Wanted: the roller that presses on the smooth back of a trainer's drive belt. Widths are from the belt's middle plane.

- Belt: 16.4 mm wide, ribbed on the other face. It also bends round a 28 mm pulley the opposite way.
- Bearings: two 608 (8 x 22 x 7 mm), one on each side, from 1 to 8 mm off the middle. Their inner rings sit on a fixed stud; the outer rings turn with the roller.
- Force: 330 N from the belt.
- Speed: about 1,700 rpm, near the rider, so it must run quietly and true.
- Room: 45 mm diameter; from -10.5 mm (a steel bracket) to +12 mm (a cover).

The yearly number is 10,000.

Bending a ribbed belt backward strains it, so the roller should be clearly larger than the 28 mm pulley. I make it 44 mm, inside the 45 mm room. It is 19 mm wide, which leaves 1.3 mm beyond the belt on each side and 1 mm to the bracket.

Noise and wear come from runout, so the piece is turned from 6061-T6 aluminium, which is light and quick to cut. The belt's back needs no grooves, so the outside is plain.

Each end is bored for a bearing, a press fit at just under 22 mm. A 2 mm land with a 19 mm bore stays in the middle and sets the bearings 2 mm apart. The seats are 8.5 mm deep, so the 7 mm bearings lie 1.5 mm inside the faces. Each bearing then carries half the force, 165 N. The outside edges and the mouths of the bores have a 0.3 mm chamfer, so they neither cut the belt nor catch the bearings.

CAD program (CadQuery, mm):

```python
"""Idler roller. Z runs from the end at the bracket; the belt's middle plane is at Z = 9.5."""

import cadquery as cq

BREAK = 0.3
HOUSING_FIT = 0.015
IDLER_BEARING = (8, 22, 7)  # 608
LAND = 3  # a housing's shoulder is this much under its seat
ROLLER_D, ROLLER_W, ROLLER_LAND = 44, 19, 2


def bearing_seats(part, bearing, depth):
    """Bores a seat from each end, with a shoulder between them."""
    seat = bearing[1] - HOUSING_FIT
    for end in (">Z", "<Z"):
        part = part.faces(end).workplane(origin=(0, 0, 0)).cboreHole(bearing[1] - LAND, seat, depth)
    return part


roller = cq.Workplane("XY").circle(ROLLER_D / 2).extrude(ROLLER_W)
roller = bearing_seats(roller, IDLER_BEARING, (ROLLER_W - ROLLER_LAND) / 2)
roller = roller.faces("<Z or >Z").edges().chamfer(BREAK)

result = roller
```
